Near the top of a rover's mast, a carbon tube 60 mm across, we want a flat pad for small accessories of a camera head that is still to be chosen. It is one half of a clamp: the other half exists, and takes four 4.2 x 22 tapping screws through 10 mm thick ears, 40 mm either side of the tube's axis and 22 mm above and below the pad's middle, with 2 mm left between the halves. Another clamp ends 61 mm below that middle and a flange starts 64 mm above it; accessories weigh up to 0.5 kg, the tube must not be drilled, and two pads are needed a year.

As the accessories aren't known, the pad is left blank, with enough material to take screws wherever they turn out to be needed. Its face is 44 mm wide and 42 mm from the tube's axis, which leaves 12 mm of solid nylon over the tube at the middle.

A round seat, a flat and two ears in one small piece suit powder printing in PA12. The nylon also takes tapping screws directly, and is kinder to carbon than a metal edge.

The height is 72 mm, so the two screws on each side, 44 mm apart, keep the pad from rocking. The ears are 10 mm thick. A 22 mm screw passes the other ear and the 2 mm gap, and uses all 10 mm in its 3.3 mm hole. Because the halves never touch, the screws' whole pull grips the tube.

The model, in build123d:

```python
"""Head saddle."""

from build123d import *

NY = (0, -1, 0)
PZ = (0, 0, 1)
CUT = Mode.SUBTRACT
TUBE_D = 60
SLIT = 2
SADDLE_FACE = 42
SADDLE_H = 20
HEAD_SADDLE_H = 72
SADDLE_EAR = 40
EAR_T = 11


def spots(points, way=PZ):
    return [Plane(origin=p, z_dir=way).location for p in points]


def grid(xs, ys, zs, way=PZ):
    xs, ys, zs = (v if isinstance(v, (tuple, list)) else [v] for v in (xs, ys, zs))
    return spots([(x, y, z) for x in xs for y in ys for z in zs], way)


def pm(half, middle=0):
    return (middle - half, middle + half)


def drill(places, d, depth):
    with Locations(*places):
        Cylinder(d / 2, depth, align=(Align.CENTER, Align.CENTER, Align.MAX), mode=CUT)


def saddle_screws(height):
    return grid(pm(SADDLE_EAR), -EAR_T, pm(height / 2 - 14) if height > SADDLE_H else 0, NY)


def half_clamp(height, face, hole):
    """Half of a clamp for the 60 tubes, with a flat so far from the axis."""
    with BuildSketch() as outline:
        Circle(TUBE_D / 2 + 4)
        RectangleRounded(2 * SADDLE_EAR + 12, 2 * EAR_T, 2)
        if face:
            RectangleRounded(44, 2 * face, 3)
        Circle(TUBE_D / 2, mode=CUT)
        with Locations((0, -SLIT / 2)):
            Rectangle(200, 200, align=(Align.CENTER, Align.MIN), mode=CUT)
    extrude(outline.sketch, height / 2, both=True)
    drill(saddle_screws(height), hole, EAR_T)


with BuildPart() as part:
    half_clamp(HEAD_SADDLE_H, SADDLE_FACE, 3.3)

result = part.part
```
